A dinosaur figure's small left arm has a steel frame inside and a hide in two halves, which meet in the frame's middle plane. This is the half that visitors see.

Datum: the shoulder axis, in that plane.

- The frame is a 20 mm tube. It runs to an elbow 139 mm ahead and 112 mm down, bent to a 40 mm radius, then to a wrist 329 mm ahead and 2 mm down.
- At the shoulder sits a block 40 mm wide and 25 mm thick, from 20 mm behind the axis to 30 mm ahead, in line with the upper arm.
- A 24 mm washer and a bolt head stand 7.3 mm out from the block.
- Two claws have pegs of 7.6 x 10 mm, pointing up, 374 and 410 mm ahead. The fingers end 54 mm down.
- The arm rocks 15° each way. The frame takes any pull.
- Rain and sun; 30 a year.

Nothing bends here and the frame carries the load, so the half only needs shape, low weight and a good glue face. Self-skinning foam gives all three, and folds and fingers come straight from the mould.

The flat joint face is also the mould's parting face. Every recess opens toward it, so the half lifts off without a slide.

The tube's bed is 10 mm deep, half the tube, and 36 mm wide. The width is needed at the elbow: the bed has straight runs, while the tube's 40 mm bend cuts the corner by about 8 mm. The block's pocket is 12.5 mm deep with 1 mm of play round it. A round pocket 28 mm across and 9 mm deeper clears the washer and bolt head.

Each finger has half of an 8 mm hole, 10.5 mm deep, for its claw's peg; the other half of the arm closes it. Silicone paint protects the outside, and the joint face stays bare for glue.

CAD program (FreeCAD, mm):

```python
"""Left arm outer skin, placed as on the figure: x runs to the rear, y to the right and z up.
The datum, the shoulder axis in the joint face, lies at (703.9, -212, 1183.6)."""

import FreeCAD as App
import Part
from FreeCAD import Vector
import math

LIMB_TUBE = 20
HAND_PEG = (8, 10)
SPINE_ORIGIN, SPINE_SLOPE = (780, 0, 1264), 25
ARMS_U, ARMS_W = -35, -105
ARM_Y, ELBOW, WRIST = 212, (565, 1072), (375, 1182)
ARM_BLOCK = (20, 30, 40, 25)  # behind the shaft, ahead of it, width, thickness
BAND_STEPS = 11
BAND = [step / BAND_STEPS for step in (0, 0.15, *range(1, BAND_STEPS), BAND_STEPS - 0.15)]  # the sections of one loft; close pairs lead it smoothly into the next
SKIN_TOLERANCE = 0.02  # the modelling tolerance of sculpted pieces
ARM_ROWS = [
    (753, 1230, 760, 1222, 4), (731, 1246, 771, 1196, 26), (698, 1251, 769, 1164, 46), (661, 1237, 747, 1131, 56),
    (605, 1178, 665, 1088, 54), (578, 1148, 610, 1048, 48), (562, 1140, 563, 1004, 47), (545, 1145, 512, 1032, 45),
    (500, 1170, 450, 1088, 42), (440, 1198, 405, 1126, 34), (395, 1218, 378, 1140, 29), (352, 1216, 352, 1150, 24),
    (326, 1196, 332, 1166, 14), (321, 1183, 323, 1176, 3)]
FINGER_ROWS = [
    [(362, 1208, 366, 1180, 13), (325, 1208, 338, 1174, 16), (294, 1184, 318, 1162, 15), (282, 1150, 309, 1146, 13), (281, 1130, 307, 1130, 11)],
    [(368, 1196, 390, 1172, 13), (340, 1172, 370, 1150, 17), (322, 1150, 350, 1140, 14), (317, 1130, 343, 1130, 11)]]
ARM_SWELLS = [(685, 1205, 90, 50, 45, 8), (510, 1105, 70, 42, -35, 6)]
ARM_FOLDS = [(3, 3, 7, (600, 1180, 625, 1130, 660, 1085), (560, 1145, 572, 1085, 580, 1020)),
             (4, 2.5, 7, (535, 1152, 515, 1100, 490, 1050), (415, 1212, 402, 1172, 390, 1132))]
SPINE = App.Placement(Vector(*SPINE_ORIGIN), App.Rotation(Vector(0, 1, 0), SPINE_SLOPE))


def heading(a, b):
    return math.degrees(math.atan2(b[1] - a[1], b[0] - a[0]))


def along(a, b, y):
    """At a in the side view, with x toward b and z to the left."""
    turn = App.Rotation(Vector(1, 0, 0), 90) * App.Rotation(Vector(0, 0, 1), heading(a, b))
    return App.Placement(Vector(a[0], y, a[1]), turn)


shaft = SPINE.multVec(Vector(ARMS_U, 0, ARMS_W))
SHOULDER = (shaft.x, shaft.z)
FINGER_TIPS = [((rows[-1][0] + rows[-1][2]) / 2, rows[-1][1]) for rows in FINGER_ROWS]


def pairwise(items):
    return list(zip(items, items[1:]))


def running(steps):
    """The running total of the steps, from 0."""
    run = [0]
    for step in steps:
        run.append(run[-1] + step)
    return run


def fair(rows, pitch):
    """Rows in bands, on curves that pass through the given ones and never overshoot them."""
    steps = [math.hypot(max(math.dist(a[:2], b[:2]), math.dist(a[2:4], b[2:4])), b[4] - a[4]) for a, b in pairwise(rows)]
    rates = [[(v - u) / h for u, v in zip(a, b)] for (a, b), h in zip(pairwise(rows), steps)]
    slopes = [rates[0], *([2 * p * q / (p + q) if p * q > 0 else 0 for p, q in zip(a, b)] for a, b in pairwise(rates)), rates[-1]]
    run = running(steps)
    count, out, k = max(round(run[-1] / pitch / BAND_STEPS), 1), [], 0
    for i in [*(band + share for band in range(count) for share in BAND), count]:
        s = run[-1] * i / count
        while k < len(steps) - 1 and run[k + 1] <= s:
            k += 1
        h = steps[k]
        t = (s - run[k]) / h
        out.append([(1 + 2 * t) * (1 - t) ** 2 * a + t * (1 - t) ** 2 * h * p + t * t * (3 - 2 * t) * b + t * t * (t - 1) * h * q
                    for a, b, p, q in zip(rows[k], rows[k + 1], slopes[k], slopes[k + 1])])
    return out


def relief(swells=(), folds=()):
    """How far the skin stands off its plain body at x, z. The folds of a family wander a little, as carved ones do."""
    grooves = []
    for count, depth, width, *curves in folds:
        for k in range(count):
            share = [(k + 0.22 * math.sin(2.4 * k + 1.9 * (i // 2))) / max(count - 1, 1) for i in range(6)]
            c = [a + (b - a) * s for a, b, s in zip(curves[0], curves[-1], share)]
            start, middle, end = complex(*c[:2]), complex(*c[2:4]), complex(*c[4:])
            line = [start * (1 - t) * (1 - 2 * t) + middle * 4 * t * (1 - t) + end * t * (2 * t - 1) for t in (i / 12 for i in range(13))]
            xs, zs = [p.real for p in line], [p.imag for p in line]
            grooves.append((min(xs) - 3 * width, max(xs) + 3 * width, min(zs) - 3 * width, max(zs) + 3 * width, line, depth, width))

    def height(x, z):
        here, total = complex(x, z), 0
        for sx, sz, length, high, slope, rise in swells:
            angle = -math.radians(slope)
            off = (here - complex(sx, sz)) * complex(math.cos(angle), math.sin(angle))
            total += rise * max(1 - (off.real / length) ** 2 - (off.imag / high) ** 2, 0) ** 2
        for x0, x1, z0, z1, line, depth, width in grooves:
            if x0 < x < x1 and z0 < z < z1:
                feet = [min(max(((here - a) / (b - a)).real, 0), 1) for a, b in pairwise(line)]
                away, share = min((abs(a + (b - a) * t - here), (i + t) / 12) for i, ((a, b), t) in enumerate(zip(pairwise(line), feet)))
                total -= depth * (1 - (2 * share - 1) ** 4) * math.exp(-(away / width) ** 2)
        return total
    return height


def ring_curve(ring):
    """A cubic spline through the ring, one unit of parameter per point, with set tangents at both ends."""
    n = len(ring)
    start, end = (ring[1] - ring[-1]) * 0.5, (ring[0] - ring[-2]) * 0.5
    poles = [ring[0], ring[0] + start * (1 / 3), *ring[1:-1], ring[-1] - end * (1 / 3), ring[-1]]
    for sweep in range(40):  # each sweep brings the poles at least three times closer
        for i in range(1, n - 1):
            before = 1 / 4 if i == 1 else 1 / 6
            after = 1 / 4 if i == n - 2 else 1 / 6
            poles[i + 1] = (ring[i] - poles[i] * before - poles[i + 2] * after) * (1 / (1 - before - after))
    curve = Part.BSplineCurve()
    curve.buildFromPolesMultsKnots(poles, [4] + [1] * (n - 2) + [4], [float(i) for i in range(n)], False, 3)
    return curve.toShape()


def closed_loft(rings):
    """Lofts, band by band, rings that are open at the belly, and so can't twist round a bend; then shuts that strip and both ends."""
    curves = [ring_curve(ring) for ring in rings]
    faces = [Part.Face(Part.Wire([curves[k], Part.makeLine(rings[k][-1], rings[k][0])])) for k in (0, -1)]
    for first in range(0, len(rings) - 1, len(BAND)):
        last = first + len(BAND)
        band = Part.makeLoft([Part.Wire([curve]) for curve in curves[first:last + 1]], False, False, False, 8).Faces[0]
        rims = []
        for k in (0, -1):
            ends = rings[first][k] + rings[last][k]
            rim = min(band.Edges, key=lambda e: (e.Vertexes[0].Point + e.Vertexes[-1].Point - ends).Length)
            rim.Orientation = "Forward"
            rims.append(rim)
        faces += [band, Part.makeRuledSurface(rims[0], rims[1])]
    shell = Part.Compound(faces)
    shell.sewShape()
    return Part.makeSolid(shell.Shells[0])


def sculpt(rows, height=None, pitch=7, points=40, full=2.2):
    """A lofted body, alike on both sides of y = 0. full: 2 is an ellipse and 4 nearly square."""
    sections = []
    for x0, z0, x1, z1, half in fair(rows, pitch):
        depth = math.hypot(x1 - x0, z1 - z0)
        dx, dz, fine = (x1 - x0) / depth, (z1 - z0) / depth, []
        for k in range(601):
            cos, sin = math.cos(k * math.pi / 600), math.sin(k * math.pi / 600)
            r = (abs(cos) ** full + abs(sin) ** full) ** (-1 / full)
            fine.append(complex(depth * (1 - r * cos) / 2, half * r * sin))
        run, side, i = running([abs(b - a) for a, b in pairwise(fine)]), [], 0
        for k in range(points):
            s = run[-1] * (k + 0.5) / points
            while run[i + 1] <= s:
                i += 1
            way = (fine[i + 1] - fine[i]) / (run[i + 1] - run[i])
            p = fine[i] + way * (s - run[i])
            if height:
                p += 1j * way * height(x0 + dx * p.real, z0 + dz * p.real)
            side.append((x0 + dx * p.real, p.imag, z0 + dz * p.real))
        ring = side[::-1] + [(x, -y, z) for x, y, z in side]
        sections.append([Vector(*p) for p in ring])
    return closed_loft(sections)


def slot(length, radius, thickness):
    """A round-ended bar from 1 behind the origin to 1 past length, centred on z = 0."""
    x0, x1, z = -1, length + 1, -thickness / 2
    a, b = Vector(x0, -radius, z), Vector(x1, -radius, z)
    c, d = Vector(x1, radius, z), Vector(x0, radius, z)
    outline = Part.Wire([
        Part.LineSegment(a, b).toShape(),
        Part.Arc(b, Vector(x1 + radius, 0, z), c).toShape(),
        Part.LineSegment(c, d).toShape(),
        Part.Arc(d, Vector(x0 - radius, 0, z), a).toShape()])
    return Part.Face(outline).extrude(Vector(0, 0, thickness))


def arm_room():
    """A bed for the left arm's tube, block and screw."""
    behind, ahead, width, thickness = ARM_BLOCK
    bars = []
    for a, b in pairwise((SHOULDER, ELBOW, WRIST)):
        bar = slot(math.dist(a, b), 0.9 * LIMB_TUBE, LIMB_TUBE)
        bars.append(bar.transformed(along(a, b, -ARM_Y).toMatrix()))
    block = Part.makeBox(behind + ahead + 2, width + 2, thickness, Vector(-behind - 1, -width / 2 - 1, -thickness / 2))
    block = block.transformed(along(SHOULDER, ELBOW, -ARM_Y).toMatrix())
    screw = Part.makeCylinder(14, 9, Vector(SHOULDER[0], -ARM_Y - thickness / 2, SHOULDER[1]), Vector(0, -1, 0))
    return bars[0].fuse(bars[1]).removeSplitter().fuse(block).fuse(screw).removeSplitter()


def arm_form():
    """The left arm with its two fingers."""
    form = sculpt(ARM_ROWS, relief(ARM_SWELLS, ARM_FOLDS), 7, 24)
    form.translate(Vector(0, -ARM_Y, 0))
    for rows in FINGER_ROWS:
        finger = sculpt(rows, points=14)
        finger.translate(Vector(0, -ARM_Y, 0))
        form = form.fuse(finger)
    for x, z in FINGER_TIPS:
        length = 2 * HAND_PEG[1] + 1
        peg = Part.makeCylinder(HAND_PEG[0] / 2, length, Vector(x, -ARM_Y, z - length / 2))
        peg.rotate(Vector(x, -ARM_Y, z), Vector(0, 0, 1), 45)
        form = form.cut(peg)
    return form


def skin(form, hollow, half):
    """One moulding: a half of an outer shape, less its hollow."""
    part = form.common(half).cut(hollow)
    part.fixTolerance(SKIN_TOLERANCE)
    return part


outer_half = Part.makeBox(600, 100, 400, Vector(250, -ARM_Y - 100, 900))
result = skin(arm_form(), arm_room(), outer_half)
Part.show(result)
```
